The camera head of a measuring machine has a fixed sheet shroud, 698 mm tall. This is its front panel, which the operator faces.

Sizes are on the inside, from the lower edge.

- The panel is foremost 88 mm up, and from there leans back in a smooth curve, 146 mm by the top, so that it doesn't crowd the operator.
- On both sides it meets a panel turned by 45°. Those edges are about 184 mm apart over the whole height.
- Flat plates close the shroud at top and bottom. All seams are welded and must look closed.
- Inside, a moving sleeve comes within 32 mm of the panel's foremost line in plan, up to 279 mm from the lower edge.
- No load but handling. Painted, indoors.
- 200 a year.

A single curve keeps this to one pass through the rolls. The radius follows from the lean: (610² + 146²)/(2 x 146) gives about 1,350 mm, tangent to the vertical at the foremost line. Below that line the same curve runs back by 3 mm.

Curved one way only, the panel unrolls to a flat strip of about 184 x 722 mm, which is laser-cut and then rolled. A doubly curved front would look softer but needs a press tool, and 200 a year don't pay for one.

I use 1.5 mm DC01, which rolls and welds easily. The sheet lies outside the given surface, so it meets its neighbours at the inner edges and leaves an open corner outside for the weld, to be dressed before powder coating. At the sleeve's highest point the panel has come back 14 mm, and 18 mm remain between them.

It has no holes; the welded plates carry it.

The model, in build123d:

```python
"""Shroud front. The origin is level with the lower edge, midway between the sides and 87.5 mm behind the inside of the foremost line."""

import functools
from build123d import *

RIGHT = (1, 0, 0)
BACK = (0, 1, 0)
SIDES = (-1, 1)
T = 1.5  # sheet thickness
NOSE_Y = 223
HEAD_POST = 95
HEAD_W = 264
HEAD_FACE = 184
HEAD_H = 698
HEAD_FRONT = -89
HEAD_REAR = NOSE_Y + HEAD_POST + T
HEAD_R, FACET_R, HEAD_CREST = 1350, 1855, 88


def frame(origin, z_dir, x_dir=None):
    return Plane(origin, x_dir=x_dir, z_dir=z_dir).location


def block(x, y, z, mode=Mode.ADD):
    """A box between two values on each axis."""
    with Locations((min(x), min(y), min(z))):
        Box(abs(x[1] - x[0]), abs(y[1] - y[0]), abs(z[1] - z[0]), align=Align.MIN, mode=mode)


@functools.cache
def head_room():
    side, front = HEAD_W / 2 - T, HEAD_FRONT + T
    with BuildPart() as room:
        block((-side, side), (HEAD_FRONT, HEAD_REAR), (0, HEAD_H))
        with Locations(frame((0, HEAD_FRONT + HEAD_R, HEAD_CREST), RIGHT, BACK)):
            Cylinder(HEAD_R - T, 2 * HEAD_W, mode=Mode.INTERSECT)
        for s in SIDES:
            inward = Vector(-s, 1, 0).normalized()
            with Locations(frame(Vector(s * HEAD_FACE / 2, front, HEAD_CREST) + inward * FACET_R, (s, 1, 0), inward)):
                Cylinder(FACET_R, 8 * HEAD_W, mode=Mode.INTERSECT)
    return room.part


face = head_room().faces().filter_by(GeomType.CYLINDER).sort_by(Axis.X)[1]

with BuildPart() as sheet:
    thicken(face, amount=T)

result = sheet.part
```
